Two folding blades of a drone's rotor are held between a lower holder and this part, which supports the upper ends of their pivots. The datum is the rotor's axis.

- The holder's middle block, 44 mm wide and 87.6 mm long, is the seat. Four M5 screws on a 26 mm square pass through it.
- The pivots are shoulder screws, 9.97 mm in diameter, 62 mm either side of the axis along the block's length. Their shoulders stand 6 mm above the seat, and their heads are 16 mm across.
- Each blade root is 36 mm wide and turns under the part on a 32 mm washer, which the part must back.
- At 3,100 rpm each blade pulls outward with 6.6 kN, shared equally by holder and part.
- The part spins in rain and grit, and must be balanced by its shape.
- 600 are made a year.

Half of each blade's pull, 3.3 kN, enters at a pivot hole, and the two pulls balance through the plate. A flat plate carries that directly. I cut it from 7075 by laser; the pivot holes are then reamed in one jig, so that both blades sit at the same radius.

The shoulders set the thickness at 6 mm. On 10 × 6 mm each hole sees 55 MPa. The plate is 162 mm long, which leaves 14 mm beyond each pivot hole; tearing out would shear 2 × 14 × 6 mm, at 20 MPa. The width of 44 mm matches the block and backs the washers right to their edges.

The pivot holes are 10.03 mm, a close running fit on the shoulders. Four 5.5 mm holes take the clamping screws. No other screw or pin passes through, so I cut no more holes. A 12 mm hole in the middle and a 6 mm hole in each corner, centred 8 mm from both edges, would save only 4 g, and they would do harm. The corner holes would leave up to 1.2 mm of the washers' edges unbacked and let grit fall on them; on an upper rotor the middle hole would let rain collect in the block's 20 mm bore, which the motor shaft closes below. The outline and all the holes are symmetrical about both centre lines, so the plate balances as cut.

The part in build123d (millimetres):

```python
"""Holder plate."""

from build123d import *

CLEAR = {3: 3.4, 4: 4.5, 5: 5.5, 6: 6.6, 8: 9.0}
RUN = 0.03
PIN_D = 10
PIVOT_R = 62
HOLDER_W = 44
HOLDER_L = 162
HOLDER_CORNER = 8
TOP_PLATE_T = 6
HOLDER_SCREWS = [(x, y) for x in (-13, 13) for y in (-13, 13)]
DOWN = (Align.CENTER, Align.CENTER, Align.MAX)


def hole(d, depth):
    Cylinder(d / 2, depth, align=DOWN, mode=Mode.SUBTRACT)


PIVOTS = [(0, PIVOT_R), (0, -PIVOT_R)]


def holder_plan():
    with BuildSketch() as plan:
        RectangleRounded(HOLDER_W, HOLDER_L, HOLDER_CORNER)
        with Locations(*HOLDER_SCREWS):
            Circle(CLEAR[5] / 2, mode=Mode.SUBTRACT)
    return plan.sketch


with BuildPart() as plate:
    extrude(holder_plan(), TOP_PLATE_T)
    with Locations(*[(x, y, TOP_PLATE_T) for x, y in PIVOTS]):
        hole(PIN_D + RUN, TOP_PLATE_T)

result = plate.part
```
